Our vacuum valve has a 3/4-20 UNEF thread (19.05 mm) round its bonnet, by which it could be fixed in a panel. On this product no panel is clamped. The nut for that thread is only parked there, under the indicator skirt, and that nut is your part.

Take the skirt's inner ceiling as the datum. The nut rests against it from below. The skirt is 27 mm across inside, and its wall hangs 3 mm down from the ceiling. The nut shouldn't show below that wall. The bonnet's thread begins at the ceiling and runs 13.7 mm down, and another nut's top face lies 13.2 mm down.

The nut is run into place before the skirt is pressed on. It carries no load while parked, and must not be forced upward, since that could push the skirt off. The bonnet is 316 stainless. The surroundings are clean-room air at 0 to 65 °C. 300 pieces a year are enough.

With nothing to clamp, this nut only has to fit its thread and stay out of sight. It is turned from 303 hexagon bar, which cuts freely and doesn't rust in clean-room air.

It is 3 mm thick, so it ends level with the skirt's edge. That gives 3 / 1.27 = 2.4 turns of thread, enough for a parked nut. If it ever has to clamp a panel, its tightening torque must be set for so short a thread.

The hexagon is 22 mm across flats, which leaves 1.5 mm of metal outside the thread's full diameter. Its corners are turned down to 25 mm, so they clear the skirt's 27 mm bore by 1 mm all round. They are also chamfered by 0.3 mm on both faces, so either side can face up.

The model, in CadQuery:

```python
"""Panel nut. Z = 0 is its lower face; the skirt's ceiling is at Z = 3."""

import math

import cadquery as cq

EDGE = 0.3  # broken edges
BONNET_D = 19.05
PANEL_AF = 22
PANEL_CORNERS = 25
PANEL_T = 3

hexagon = (
    cq.Workplane("XY")
    .polygon(6, PANEL_AF / math.cos(math.pi / 6))
    .extrude(PANEL_T)
)

nut = (
    cq.Workplane("XY")
    .circle(PANEL_CORNERS / 2)
    .extrude(PANEL_T)
    .edges("%CIRCLE")
    .chamfer(EDGE)
    .intersect(hexagon)
    .faces(">Z")
    .workplane(origin=(0, 0, PANEL_T))
    .hole(BONNET_D)
)

result = nut
```
